The whole vehicle hangs from this piece, a beam with an upstanding lug in the middle of the upper frame. Measure from the lifting axis (x fore and aft) and from the underside of the frame's cross beams (z up).

- The cross beams' faces are at x = ±490; they are 150 mm high.
- The lifting termination straddles the lug down to z = 365, with a slot 42 mm wide. Its two 55 mm pins lie across at x = ±60, z = 420.
- A 20 mm cable core runs through the slot, its underside at z = 500.
- Two box sections, 120 mm high, will be welded along the flanks from z = 15 to 135.

The pull is 100 kN, up to 15° from the vertical, and acts 490 mm above the pins. One pin can then see 155 kN. Sea water; six a year.

One plate can be both lug and beam, so that no weld has to join the two. I cut it by plasma from 50 mm 6061-T6 and mill the lug down to 40 mm, which leaves 1 mm on each side in the slot. The pin holes are then bored on a mill, since a cut edge is too rough to bear on.

A pin presses its hole with 155,000 / (55 × 40) = 70 MPa. Rounds of 60 mm radius about the pins leave 32.5 mm of metal round each hole, and keep the top at z = 480, 20 mm under the cable core.

From the lug the outline slopes down to a beam 145 mm deep, with an 80 mm radius in the corner. A sideways lean bends the lug with 26 kN × 545 mm / (323 × 40² / 6) = 165 MPa at the termination's lower end. At the boxes' welds a plate of 40 mm would see about 130 MPa, but 6061 softened by welding yields at about 105, so the stress there would be a quarter too high. The plate is therefore 50 mm thick, and milled down to 40 mm only above z = 200, with a 10 mm radius at the step. That brings the welds to 130 × (40 / 50)² = 83 MPa, which a proof load must still confirm. The step lies 65 mm above the welds, beyond the metal that they soften, and the lug sees about 135 MPa there.

The boxes' designer is asked to set each box 5 mm farther out, with its inner face 25 mm from the plate's middle. The foam's designer is asked to cut the blocks beside plate and boxes back by 5 mm, since only 1 mm of their 6 mm gap would be left.

The model, in FreeCAD:

```python
"""Lift beam. Here z counts from the vehicle's base, 1,380 mm below the underside of the cross beams."""

import math
import FreeCAD as App
import Part
from FreeCAD import Vector


def pm(value):
    return -value, value


X, Y = Vector(1, 0, 0), Vector(0, 1, 0)
upper_z0 = 1380
upper_z1 = 1530
post_reach = 540
post_d = 100
lug_t, lug_r, lug_foot, lift_pins = 40, 60, 290, [(x, 1800) for x in pm(60)]  # two pins keep the termination upright
lift_pin_d = 55
plate_t, step_z, step_r = 50, upper_z0 + 200, 10  # thick at the boxes' welds, and milled down to the lug above the step
foot_r = 80

end, top = post_reach - post_d / 2, upper_z1 - 5


def point(x, z):
    return Vector(x, -plate_t / 2, z)


# The lug's flank rises from its foot and touches the circle around the pin
pin_x, pin_z = lift_pins[1]
dx, dz = pin_x - lug_foot, pin_z - top
lean = math.atan2(dz, dx) - math.asin(lug_r / math.hypot(dx, dz))
way = Vector(math.cos(lean), 0, math.sin(lean))
pin = point(pin_x, pin_z)
flank_top = pin + Vector(math.sin(lean), 0, -math.cos(lean)) * lug_r
round_middle = pin + Vector(math.cos(lean / 2), 0, math.sin(lean / 2)) * lug_r
round_top = point(pin_x, pin_z + lug_r)

# Rounded corner at the lug's foot
foot = point(lug_foot, top)
back = foot_r * math.tan((math.pi - lean) / 2)
foot_start = foot + Vector(back, 0, 0)
foot_end = foot + way * back
foot_centre = foot_start + Vector(0, 0, foot_r)
foot_middle = foot_centre + (foot - foot_centre).normalize() * foot_r

half = [
    Part.LineSegment(point(end, upper_z0), point(end, top)).toShape(),
    Part.LineSegment(point(end, top), foot_start).toShape(),
    Part.Arc(foot_start, foot_middle, foot_end).toShape(),
    Part.LineSegment(foot_end, flank_top).toShape(),
    Part.Arc(flank_top, round_middle, round_top).toShape(),
]
edges = half + [Part.LineSegment(round_top, point(-pin_x, pin_z + lug_r)).toShape()]
edges += [e.mirror(Vector(0, 0, 0), X) for e in half[::-1]]
edges.append(Part.LineSegment(point(-end, upper_z0), point(end, upper_z0)).toShape())
beam = Part.Face(Part.Wire(edges)).extrude(Y * plate_t)

lug_top = lift_pins[0][1] + 2 * lug_r  # well clear of the lug
step = Part.makeBox(2 * end, plate_t - lug_t / 2, lug_top - step_z, Vector(-end, lug_t / 2, step_z))
corner = Vector(0, lug_t / 2, step_z)
step = step.makeFillet(step_r, [e for e in step.Edges if (e.CenterOfMass - corner).Length < 1e-3])
beam = beam.cut(step)
beam = beam.cut(step.mirror(Vector(0, 0, 0), Y))

for x, z in lift_pins:
    beam = beam.cut(Part.makeCylinder(lift_pin_d / 2, plate_t, Vector(x, -plate_t / 2, z), Y))

result = beam.removeSplitter()
Part.show(result)
```
